- The part is the plate between a lander's crushable foot pad and the structure behind it. One pattern must serve all five feet.
- Datum: centre of the plate, x across, y up.
- Structure side: M6 joints at (±39, ±39) and (±70, 0). Each foot uses some of them.
- Pad side: the pad bears on a rim between 72 and 84 mm radius. It is held by three 3.9 mm screws driven from behind, at 78 mm radius and 25°, 155° and 270°.
- A protective cover comes down round the pad at 96 mm radius and needs at least 6 mm of plate to be taped to.
- Loads: 5 kN at 45° on the foot that uses all six joints. Two feet take 1.5 kN square on, backed only by a bracket whose flat face is 110 mm wide and runs from y = 15 to 55.
- Five a year.

The bracket-mounted foot bends the plate most, because its lower half hangs free. About 0.85 kN of the 1.5 kN acts some 59 mm below the edge of the bracket's flat face, which makes 50 N m. The bracket backs only 110 mm of the plate's width, and the centre hole takes 26 mm of that. If the 84 mm left carries it all, 6.35 mm gives about 89 MPa. Aluminium 6061-T6 yields near 275 MPa. On the 5 kN foot the joints lie close behind the pad's rim, so little bending is left.

The plate is a disc of 103 mm radius. That leaves 7 mm outside the cover for its tape.

All six 6.6 mm holes and the three 4.5 mm pad holes are in every plate. Unused holes cost nothing, and any sole fits any foot. There is also a 40 mm hole in the centre.

Everything is a through cut in flat plate, so a laser makes the whole part in one run, with no bends and no threads.

CAD program (CadQuery, mm):

```python
"""Sole."""

import math
import cadquery as cq

CLEAR = {3: 3.4, 4: 4.5, 6: 6.6, 8: 9}  # clearance holes
PAD_SCREW_R = 78
SOLE_R, SOLE_T, SOLE_HOLE, SOLE_WIDE, SOLE_BORE = 103, 6.35, 39, 70, 40


def polar(r, degrees):
    return (r * math.cos(math.radians(degrees)), r * math.sin(math.radians(degrees)))


def corners(length, width, x=0, y=0):
    return [(x + i * length / 2, y + j * width / 2) for i, j in ((-1, -1), (1, -1), (1, 1), (-1, 1))]


SOLE_SPOTS, PAD_SPOTS = corners(2 * SOLE_HOLE, 2 * SOLE_HOLE) + [(-SOLE_WIDE, 0), (SOLE_WIDE, 0)], [polar(PAD_SCREW_R, a) for a in (25, 155, 270)]

sole = (
    cq.Workplane("XY")
    .circle(SOLE_R)
    .circle(SOLE_BORE / 2)
    .pushPoints(SOLE_SPOTS)
    .circle(CLEAR[6] / 2)
    .pushPoints(PAD_SPOTS)
    .circle(CLEAR[4] / 2)
    .extrude(SOLE_T)
)

result = sole
```
